Closes the far end of a toaster's heating chamber and locates what spans it. Datum: inner face; y from the middle, seen from outside with + to the right; heights from the counter.
- Stands on two plastic bosses, top at 31, y ±54.5, 10.5 mm outside the inner face, for 2.9 mm screws.
- Floor, top frame and side shields end in tabs, 5 x 0.4: y ±55.8 at heights 40 and 174.5; y ±56.7 at 75 and 135.
- Two bread racks, 0.6 thick, reach 4 mm past the inner face at y ±26. At rest they fill heights 95 to 105.8; they move 55 down and 20 up, and are guided at the other end.
- Four grids: 2 mm pivot rods at y ±6.5 and ±45.5, height 42; second rods 96 above, swinging 6.5 degrees toward y ±26.
- Live heater strips, 0.9 x 4.8, come out at (52, 50), (0, 50), (0, 160), (-52, 160).
- Heaters glow at 750 °C inside. 100,000 a year.

This is a plate full of accurately placed holes, so I stamp it in a progressive die, slits and slots first and the feet last. Galvanised steel, 0.8 mm, is stiff enough and cheap. Whether the zinc bears the heat has to be tested.

The plate is 118 mm wide. Two feet, only 9 mm wide so that they pass little heat to the plastic bosses, are bent outward at the bottom.

The rack slits are 3 mm wide, which leaves the racks 1.2 mm on each side; they are guided elsewhere, and a second tight guide could bind. They run from height 36 to 131, past both ends of the travel. The pivot holes are 2.3 mm. The slots for the swinging rods are 2.5 mm wide, and their inner ends stop the grids.

The tabs get slots of 1.2 x 5.6 mm and are folded behind the wall. The two top slots end at height 177.3. A plate that ended at 177.9 would leave only 0.6 mm of steel above them. That is less than its own thickness, and punching would bulge or tear it. So the plate's top edge is at 178.9, which leaves 1.6 mm, twice the thickness. The heater strips pass through 8 x 12 mm windows, about 3.5 mm clear of the steel all round.

CAD program (CadQuery, mm):

```python
"""End wall. x is the brief's y, and y is the height above the counter; z points out of the chamber, from 0 at the inner face."""

from math import atan2, cos, degrees, hypot, radians, sin
import cadquery as cq

SLOT_Y = 26
CLEAR = 3.3
WALL = 0.8
LINER = 0.4
HALF = 59
WALL_Z, FLOOR_Z, FRAME_Z = 31, 35, 179.5
SKIRT_Y = 56
SHIELD_Y = 56.5
TAB_W = 5
SHIELD_TABS = (75, 135)
SKIRT_TABS = (FLOOR_Z + 5, FRAME_Z - 5)
MOUNT = 10.5
MOUNT_Y = 54.5
CARD_Y = 2 * SLOT_Y
LEAD_Z = (50, 160)
GRID_Y = 19.5
PIVOT_Z = 42
CROSS_Z = 138
GRID_TURN = 6.5
GRID_ROD = 2
STROKE, EXTRA = 55, 20
RACK_Z = 107
RACK_H = 12
SIDES = (-1, 1)
GRIDS = [(a * SLOT_Y + b * GRID_Y, b) for a in SIDES for b in SIDES]  # x of the rods, and the side of the slot


def flange(x, y, width, length, t):
    """A bend and its flat leg, from the wall's lower edge at y. x is the middle of the edge."""
    c = cos(radians(45))
    return (
        cq.Workplane("YZ", origin=(x, y, 0))
        .moveTo(0, 0)
        .threePointArc((-2 * t * c, 2 * t * (1 - c)), (-2 * t, 2 * t))
        .lineTo(-2 * t, 2 * t + length)
        .lineTo(-t, 2 * t + length)
        .lineTo(-t, 2 * t)
        .threePointArc((-t * c, 2 * t - t * c), (0, t))
        .close()
        .extrude(width / 2, both=True)
    )


def grid_swing(angle):
    """How far a grid's cross rod has moved inward, and its height."""
    return (CROSS_Z - PIVOT_Z) * sin(radians(angle)), PIVOT_Z + (CROSS_Z - PIVOT_Z) * cos(radians(angle))


leads = [(CARD_Y, LEAD_Z[0]), (0, LEAD_Z[0]), (0, LEAD_Z[1]), (-CARD_Y, LEAD_Z[1])]
foot = 2 * (HALF - MOUNT_Y)
slit = 3
root = 0

low = WALL_Z + 2 * WALL
high = SKIRT_TABS[1] + (TAB_W + 0.6) / 2 + 2 * WALL  # leaves twice the sheet's thickness above the top tabs' slots
wall = cq.Workplane("XY").moveTo(0, (low + high) / 2).rect(2 * HALF, high - low).extrude(WALL)
wall = wall.cut(cq.Workplane("XY").pushPoints(leads).rect(8, 12).extrude(WALL).edges("|Z").fillet(3))

for s in SIDES:
    tabs = [(s * (SKIRT_Y - LINER / 2), z) for z in SKIRT_TABS] + [(s * (SHIELD_Y + LINER / 2), z) for z in SHIELD_TABS]
    wall = (
        wall.pushPoints([(s * SLOT_Y, RACK_Z - (RACK_H + STROKE - EXTRA - root) / 2)])
        .slot2D(RACK_H + STROKE + EXTRA + root + 8, slit, 90)
        .cutBlind(WALL)
        .pushPoints(tabs)
        .rect(3 * LINER, TAB_W + 0.6)
        .cutBlind(WALL)
    )

for y, side in GRIDS:
    (y0, z0), (y1, z1) = [(y - side * inward, z) for inward, z in (grid_swing(-0.7), grid_swing(GRID_TURN - 0.15))]
    wall = (
        wall.pushPoints([(y, PIVOT_Z)])
        .circle(GRID_ROD / 2 + 0.15)
        .cutBlind(WALL)
        .pushPoints([((y0 + y1) / 2, (z0 + z1) / 2)])
        .slot2D(hypot(y1 - y0, z1 - z0) + GRID_ROD + 0.5, GRID_ROD + 0.5, degrees(atan2(z1 - z0, y1 - y0)))
        .cutBlind(WALL)
    )

for s in SIDES:
    wall = wall.union(flange(s * (HALF - foot / 2), low, foot, MOUNT + 3, WALL))

mounts = (
    cq.Workplane("XZ", origin=(0, low, 0))
    .pushPoints([(s * MOUNT_Y, MOUNT) for s in SIDES])
    .circle(CLEAR / 2)
    .extrude(3 * WALL)
)
result = wall.cut(mounts)
```
